The 12 V rectifiers of a server supply sit flat on the circuit board, and their heat comes out through the copper under them. This part takes it from the board into the air. There are two per supply, so 100,000 a year.

Datum: the board's top, midway between two plated slots. x points along the air flow, y across.
- Slots: 3.8 × 1.3 mm, long side along x, at y ±4. The board is 1.57 mm thick.
- Heat: at most 13 W each. The whole supply draws 7 l/s.
- In front, a transformer's foot and terminals begin at x 2.4 and are up to 8 mm high. Its windings begin at x 6.4.
- Behind, from x −10.5, upright copper bars stand 14 mm high. They are at another voltage.
- Chips up to 2 mm high surround the slots.
- A second one of these stands 11.7 mm away in y.
- Insulating film hangs at z 29.6, but only forward of x −2.1. Behind that is the bare steel cover, at z 29.9.

It goes through the reflow oven together with the chips.

Soldering into plated slots, and heat squeezed through two small feet, both point to copper. The feet are 4.4 × 1 mm each and 2.5 mm high: 0.0025 / (390 × 8.8e-6) = 0.7 K/W, or 9 K at 13 W. Aluminium would about double that and wouldn't take the solder. Tin plating keeps the copper solderable.

There is no room forward, so the surface goes up and back. The part is a double arch, 24 mm long and 9 mm wide over its walls, open at both ends so that air runs through it as well as past it. Its top is at z 27.5. Behind x −9.3 the walls end at z 16.5, which clears the bars by 2.5 mm. In front they come down to z 2.5, over the chips, and stay 1.2 mm short of the bars. The two faces of a plain arch of this size have about 20 cm². Air at about 4 m/s takes some 50 W/m²K, so 13 W would heat them to 13 / (50 × 0.002) = 130 K above the air, far too hot for the board. So the strip is also folded down and up again in the middle. That makes four walls with 1.7 mm of air between them, and about 38 cm²: 13 / (50 × 0.0038) = 68 K.

The board gets hotter than that, because the walls are thin for their length. Some 6 W climbs each outer wall and loses 6 × 0.014 / (390 × 11.5e-6) = 19 K up to z 16.5, and about 27 K to the middle of the surface. With the feet the board comes to 68 + 27 + 9 = 104 K above the air. Common FR4 is rated for 130 °C, so this is still too hot in air above 26 °C, and there is little more surface to be had here: a roof 5 mm longer would add only 4.5 cm² and bring the centre of gravity to x −9.2, where the part is about to tip back. The lead engineer has to choose: more rectifier chips side by side, which lose less, or room beside the pair for a wider sink. The temperature is to be tested.

It is bent from 1 mm strip in a progressive die, and 2.7 mm stays free between the pair. The three folds are closed about 1.6 mm blades, which are drawn out endways.

On the feet alone it wouldn't stand by itself: its centre of gravity is at x −7.3, 5 mm behind them, and it would tip back toward the chips and the bars. So each outer wall has a heel, 1.5 mm long, which stands on the board and ends at x −9.3. That is 2 mm behind the centre of gravity, which lies 17 mm up, so it takes a tilt of more than 6° to tip the part, and it needs no prop in the oven. The board's designer is asked for two spots without chips or copper of another voltage, 2.5 × 2 mm each, at x −8.5, y ±4.

The part in OpenSCAD (millimetres):

```openscad
// Output sink. A double arch along the air's way. It stands on two legs and two heels, and reaches back over the rectifiers and the bus bars.

$fn = 96;

LEAD_L = 3;
HOOD = [24, 8, 27];
HOOD_T = 1;
HOOD_FOOT = 4.4;
HOOD_LEG = 3;
HOOD_SKIRT = [11.5, 2.5, 16.5];  // skirt: length, lower and upper edge
HOOD_HEEL = 1.5;  // length of a heel
HOOD_FOLD = 3;  // lower edge of the middle fold

length = HOOD[0];
wide = HOOD[1];
high = HOOD[2];
front = HOOD_FOOT / 2;
short = HOOD_SKIRT[0];
low = HOOD_SKIRT[1];
eaves = HOOD_SKIRT[2];
top = high + HOOD_T / 2;

// Side outline, with the skirt, the heels, the feet and the legs; it reaches past the top, which the folds make
outline = [
    [front - length, top + HOOD_T],
    [front, top + HOOD_T],
    [front, 0],
    [HOOD_LEG / 2, 0],
    [HOOD_LEG / 2, -LEAD_L],
    [-HOOD_LEG / 2, -LEAD_L],
    [-HOOD_LEG / 2, 0],
    [-front, 0],
    [-front, low],
    [front - short + HOOD_HEEL, low],
    [front - short + HOOD_HEEL, 0],
    [front - short, 0],
    [front - short, eaves],
    [front - length, eaves],
];

// The folded strip, seen along the air's way: four walls, two folds above and one below
pitch = wide / 3;
side = (wide + HOOD_T) / 2;
inner = (pitch - HOOD_T) / 2;  // radii of a fold
outer = inner + HOOD_T;
upper = top - outer;  // middles of the folds
lower = HOOD_FOLD + outer;
end = -2 * LEAD_L;  // past the legs

// Points of a half circle about [y, z], from angle a to angle b
function arc(y, z, r, a, b) = [
    for (i = [0 : $fn / 2])
        let (t = a + (b - a) * i / ($fn / 2))
        [y + r * cos(t), z + r * sin(t)]
];

module strip() {
    rotate([90, 0, 90])
        linear_extrude(height = 2 * length, center = true)
            polygon([
                [side, end],
                each arc(pitch, upper, outer, 0, 180),
                each arc(0, lower, inner, 0, -180),
                each arc(-pitch, upper, outer, 0, 180),
                [-side, end],
                [HOOD_T - side, end],
                each arc(-pitch, upper, inner, 180, 0),
                each arc(0, lower, outer, 180, 360),
                each arc(pitch, upper, inner, 180, 0),
                [side - HOOD_T, end],
            ]);
}

module sink() {
    intersection() {
        rotate([90, 0, 0])
            linear_extrude(height = 2 * wide, center = true)
                polygon(outline);
        strip();
    }
}

sink();
```
